Design the bearing housing on which a machine's control console swivels. It is fixed inside the console, on the floor. Heights count from the floor's underside, and everything is centred on the swivel axis.

- The floor is 1.9 mm sheet steel DC01 with a 41 mm hole. A fixed journal of 40 mm rises through it. The floor is folded up 130 mm before the axis and 75 mm behind it.
- A wrapped bronze bush, 40 x 44 x 30 mm, runs on the journal and must be held firmly in the housing.
- A wave washer, 41 x 56 mm, under a shaft nut of 58 mm presses on the housing's top at height 40 mm. Its friction holds the console where it is left.
- A fixed stop pin reaches up to 1.5 mm in a curved slot in the floor. The slot is 5.2 mm wide on a radius of 28 mm. The housing must clear the pin and should cover the slot.
- A push of 200 N may act on the console's top edge, at height 510 mm.
- 50 consoles are built a year.

The thin floor is the weak member here. A push on the console's top edge gives 200 N x 508 mm = 102 N m where the housing meets the sheet, so the joint needs a wide foot.

I make the hub 76 mm in diameter and weld it round its rim. The seam then carries 102 000 / (π x 38²) = 22 N/mm. The slot's outer edge lies at 61.2 mm, so the hub covers it and the seam stays 7.4 mm clear of it. The foot stands on the sheet at 1.9 mm, 0.4 mm above the stop pin.

The floor alone is too weak for this. Even clamped all round at 75 mm from the axis, it would bend at the hub's rim with 102 000 / (2π x 38) x (75² - 38²) / (75² + 38²) = 253 N mm/mm. That is 6 x 253 / 1.9² = 420 MPa, and DC01 yields at 280 MPa or less. I therefore ask the console's designer for a steel plate 6 mm thick and 120 mm wide on the floor from fold to fold, with a 77 mm hole for the hub, welded along both folds. The hub's seam joins it to the top of this plate. The push then gives the plate 102 000 / 205 x 92 / (120 x 6² / 6) = 64 MPa.

The hub is turned from thick-walled S235 tube, which leaves little to bore out and welds well to the plate. A wrapped bush is made oversize for its press fit, and a bore of only 43.96 mm can close it on the journal, so the hub is bored to 44 H7. With a height of 38.1 mm it reaches the washer's level and holds the bush over its full 30 mm.

Bore and top face are turned in one chucking. The top is therefore square to the axis, and the wave washer presses evenly as the console turns. A chamfer 1 mm long and 0.5 mm deep leads the bush in.

The model, in OpenSCAD:

```openscad
// Swivel hub.

$fn = 96;

SKIN = 1.9;  // the console's floor, 14 gauge
LEAD_IN = 1;  // chamfer of a bore
SWIVEL_BUSH = 44;
SWIVEL_H = 40;
SWIVEL_HUB_D = 76;

seat = SWIVEL_BUSH;  // H7; the bush itself is oversize

// An outline of [diameter, z], revolved about z.
module turned(corners) {
    rotate_extrude()
        polygon([for (c = corners) [c[0] / 2, c[1]]]);
}

module swivel_hub() {
    turned([
        [seat, SKIN],
        [SWIVEL_HUB_D, SKIN],
        [SWIVEL_HUB_D, SWIVEL_H - LEAD_IN],
        [SWIVEL_HUB_D - 2 * LEAD_IN, SWIVEL_H],
        [seat + LEAD_IN, SWIVEL_H],
        [seat, SWIVEL_H - LEAD_IN]
    ]);
}

swivel_hub();
```
